Where the shin tube enters a prosthetic ankle there is an open mouth that rain and grit would find. Close it. The mouth is a round hole of 52 mm in a soft cover, whose edge is 2.1 mm thick; its top face is the datum. The tube is 30 mm in diameter and stands in the middle, held by a receiver 36 mm across. A fitter may set the tube up to 7° off upright. To do that, he needs a key on four set screws just above the mouth, so your part has to get out of the way without the tube coming off, and go back without tools. It carries no load. Trousers rub over it. One for each ankle, 1,200 a year.

The part has to hold on to a tube that may lean and still slide along it, so it is a soft ring of silicone, pressed in a mould.

At the top a neck with a 29.2 mm bore grips the 30 mm tube by 0.8 mm. The fitter pushes the whole cap up the tube to reach the screws, and the neck keeps it there. Below the neck the cap opens into a hollow about 52 mm wide, which leaves room round the receiver, and its soft wall gives when the tube leans.

At the bottom a spigot 2 mm thick drops through the cover's mouth. Its bead stands out by 0.7 mm and snaps under the 2.1 mm edge, while a 54 mm collar rests on top, so the edge is held between them. The bead slopes on its lower side and goes in by hand.

The outer rim is 59 mm across and overhangs the joint. Rounded steps up to the 35.5 mm neck let cloth slide over.

The model, in CadQuery:

```python
"""Cap. z = 0 is the underside of its rim, 1 mm above the cover's top face."""

import math
import cadquery as cq

COVER_WALL = 2.1
MOUTH_D, COLLAR_D, BEAD, BEAD_H, CAP_WALL = 52, 54, 0.7, 1.6, 2  # the cap's bead catches under the edge of the cover's mouth
CAP_D, CAP_H, CAP_STEP_H, CAP_NECK_D, CAP_GAP, TUBE_D, TUBE_GRIP = 59, 29, 11, 35.5, 1, 30, 0.8  # the neck grips the standard 30 mm shin tube


def spun(corners):
    """A round piece from its section (radius, z, corner radius), which starts at a sharp corner."""
    spots = [cq.Vector(x, z) for x, z, _ in corners]
    section = cq.Workplane("XZ").moveTo(spots[0].x, spots[0].y)
    for k in range(1, len(corners)):
        here, r = spots[k], corners[k][2]
        if not r:
            section = section.lineTo(here.x, here.y)
            continue
        back = (spots[k - 1] - here).normalized()
        on = (spots[(k + 1) % len(spots)] - here).normalized()
        half = back.getAngle(on) / 2
        start, end = here + back * (r / math.tan(half)), here + on * (r / math.tan(half))
        middle = here + (back + on).normalized() * (r / math.sin(half) - r)
        section = section.lineTo(start.x, start.y).threePointArc((middle.x, middle.y), (end.x, end.y))
    return section.close().revolve(360, (0, 0, 0), (0, 1, 0))


neck, rim, bore, collar, mouth, catch = CAP_NECK_D / 2, CAP_D / 2, (TUBE_D - TUBE_GRIP) / 2, COLLAR_D / 2, MOUTH_D / 2, -CAP_GAP - COVER_WALL
spigot = [(mouth - CAP_WALL, 0, 2), (mouth - CAP_WALL, catch - BEAD_H, 0), (mouth - 0.3, catch - BEAD_H, 0), (mouth + BEAD, catch, 0), (mouth, catch, 0), (mouth, -CAP_GAP, 0), (collar, -CAP_GAP, 0)]
cap = spun([(collar, 0, 0), (rim, 0, 1), (rim - 1.3, CAP_STEP_H, 4), (neck + 0.3, CAP_STEP_H + 4, 8), (neck, CAP_H, 1.3), (bore, CAP_H, 1),
            (bore, CAP_STEP_H + 2.4, 10), (collar - 1.3, CAP_STEP_H - 2, 2.5), (collar - 0.8, 3, 2), *spigot])

result = cap
```
